On a tracked robot's wheel carriers, a 20 mm axle passes through two coated plates whose inner faces are 50.8 mm apart, and the bolts on the axle's ends clamp the whole stack with up to 25 kN. This part sits on the axle between the plates and must stop them from bending inward, yet slide in after they have been joined and coated. A shock's spring comes within 21 mm of the axle's axis at full travel, mud and water reach everything, and 800 are needed a year.

This is a strut in pure compression. A 25.4 mm tube bored to 20.4 mm has 180 mm² of steel, and 137 mm² at its chamfered ends, so 25 kN gives at most 183 MPa against 235 MPa for S235. Its outer radius of 12.7 mm leaves 8 mm to the spring.

Length is what matters. The tube is turned to 50.3 mm, 0.5 mm under the gap, because the coats on both plates and the spread of their assembly eat into it; a full-length spacer could not be slid in without scraping the coat. The bolts then draw the plates up onto its ends.

The bore's 0.4 mm of play lets the axle pass once the spacer is held between the plates. Both ends are faced and have 0.3 mm chamfers inside and out, and the piece is zinc plated.

CAD program (FreeCAD, mm):

```python
"""Middle spacer."""

import FreeCAD as App
import Part
from FreeCAD import Vector

SPACER_D, SPACER_BORE = 25.4, 20.4
SLIP = 0.5  # what slides in between two coated walls is this much shorter than their gap, and its bolt draws them up
CHEEK_GAP = 50.8

d = SPACER_D
inside = SPACER_BORE
length = CHEEK_GAP - SLIP
edge = 0.3

rod = Part.makeCylinder(d / 2, length)
bore = Part.makeCylinder(inside / 2, length)
spacer = rod.cut(bore)

rims = [e for e in spacer.Edges if isinstance(e.Curve, Part.Circle)]
result = spacer.makeChamfer(edge, rims)
Part.show(result)
```
